Six of these pieces fill in the floor edges and side walls of a grilling basket's trough, to keep 25 mm pieces of food in, which makes 1,200,000 a year. Each is welded to three supports of 2.5 mm wire at 59, 143 and 227 mm from the front of the trough; upright bars close the trough's ends at about 4 and 279 mm, 9 mm from the mid-line, while the outermost of these pieces runs 22 mm from it. The piece is heated over a fire, knocked about in the sink, and may have to carry all 3 N of food at any point.

At over a million a year the piece should need no bending, so it is a straight length of 2.5 mm S355 wire, straightened from coil, cut and chamfered 0.3 mm at both ends.

Its length is 256 mm, centred on the middle support, so it runs from 15 to 271 mm. The opening between its front end and the nearest end bar is then about 15 mm, which holds back a 25 mm piece. It needs no weld at the ends.

The price is a free end of about 43 mm beyond each outer support. All 3 N of food at the tip gives 3 × 43 / 1.53 mm³ = 84 MPa, well under the 355 MPa yield. Over the fire the steel weakens, but even at 600 °C, a dull red, about 165 MPa is left, twice what the food asks. A knock of about 13 N at the tip starts to bend it cold, and about 6 N at 600 °C. I accept that, since a bent end can be pushed back by hand.

CAD program (FreeCAD, mm):

```python
"""Rail, along X. X = 0 is its middle, 143 mm from the front of the trough."""

import FreeCAD as App
import Part
from FreeCAD import Vector

WIRE_D = 2.5
DEBURR = 0.3
RAIL_LENGTH = 256

half = Part.makeCylinder(WIRE_D / 2, RAIL_LENGTH / 2, Vector(0, 0, 0), Vector(1, 0, 0))
rail = half.fuse(half.mirror(Vector(0, 0, 0), Vector(1, 0, 0)))

end_edges = [e for e in rail.Edges if abs(abs(e.CenterOfMass.x) - RAIL_LENGTH / 2) < 0.001]
result = rail.makeChamfer(DEBURR, end_edges)
Part.show(result)
```
